Design the driven half of a ball clutch that must let go under load. Measure along the shaft from the worm wheel's middle plane.

A cage round this part carries six 6 mm balls, 60° apart, at 20 mm. A collar holds their centres at a radius of 16.2 mm. When the collar slides off, torque alone must throw the balls clear of this part, at any friction from 0.05 to 0.15. Peak torque is 40 N m, either way round.

The cage has a 32.2 mm bore, a floor at 14 and an open end at 32. The collar has a 38 mm bore. Its end stands at 28 when engaged, and this part must stop it after 5 mm of travel. A gear hub begins at 35. The shaft is 21.96 mm, with a 6 × 18 key centred at 24.45. All of it runs in gear oil. Yearly need: 120.

Each ball carries 40 N m / (6 × 16.2 mm) = 411 N sideways. The pocket's slope must turn enough of that outward to beat friction at both pocket and cage.

With walls leaning 20°, a friction of 0.15 leaves 411 × (tan 11.5° - 0.15) = 22 N outward on each ball. At 15° the same sum is negative and the clutch would stay locked. So the six pockets are cones of 20° half angle, with a 4.2 mm hole at the bottom.

The body is 32 mm across, which lets the cage turn round it. A 42 mm flange at 33 stops the collar after its 5 mm. The part ends at 34.9, just short of the gear.

The pockets stand 30° away from the keyway, where the wall is full. Small balls press hard on their seats, so I turn it from 16MnCr5, mill the pockets, case-harden it and grind the bore.

CAD program (CadQuery, mm):

```python
"""Clutch dog. Keyed to the cross shaft, with a conical pocket for each ball; its flange ends the collar's stroke."""

from math import radians, sin, tan
import cadquery as cq

BODY_HALF = 49
END_FLOAT = 0.1
DRIVE_HUB_L = 14
BALLS = 6
BALL_D = 6
BALL_R = 16.2
BALL_Y = 20
POCKET_LEAN = 20
CLUTCH_STROKE = 5
DOG_BORE = 22
DOG_D = 32
DOG_STOP_D = 42
DOG_KEY = 6
CAGE_FLOOR = 14
COLLAR_END = 28

BALL_TURNS = [(k + 0.5) * 360 / BALLS for k in range(BALLS)]
DOG_AT, DOG_END = CAGE_FLOOR + END_FLOAT, BODY_HALF - DRIVE_HUB_L - END_FLOAT
DOG_STOP, DOG_KEYWAY = COLLAR_END + CLUTCH_STROKE, (DOG_KEY + 0.05, 13.8)
POCKET_HOLE, POCKET_FLOOR, POCKET_APEX = 4.2, 12.5, BALL_R - BALL_D / 2 / sin(radians(POCKET_LEAN))  # the last two from the shaft's axis
POCKET_THROAT = POCKET_APEX + POCKET_HOLE / 2 / tan(radians(POCKET_LEAN))

mouth = DOG_D / 2 + 1
pocket = (
    cq.Workplane("XY")
    .polyline([
        (POCKET_FLOOR, 0),
        (POCKET_FLOOR, POCKET_HOLE / 2),
        (POCKET_THROAT, POCKET_HOLE / 2),
        (mouth, (mouth - POCKET_APEX) * tan(radians(POCKET_LEAN))),
        (mouth, 0),
    ])
    .close()
    .revolve(360, (0, 0, 0), (1, 0, 0))
    .translate((0, 0, BALL_Y))
)

width, top = DOG_KEYWAY
keyway = cq.Workplane("XY").box(top, width, DOG_END, centered=(False, True, False))

dog = (
    cq.Workplane("XY", origin=(0, 0, DOG_AT))
    .circle(DOG_D / 2)
    .extrude(DOG_STOP - DOG_AT)
    .faces(">Z")
    .workplane()
    .circle(DOG_STOP_D / 2)
    .extrude(DOG_END - DOG_STOP)
    .faces("<Z").edges().chamfer(0.5)
    .faces(">Z").edges().chamfer(0.3)
    .faces(">Z").workplane().hole(DOG_BORE)
    .faces("<Z or >Z").edges(cq.selectors.RadiusNthSelector(0)).chamfer(0.4)
    .cut(keyway)
)
for turn in BALL_TURNS:
    dog = dog.cut(pocket.rotate((0, 0, 0), (0, 0, 1), turn))

result = dog
```
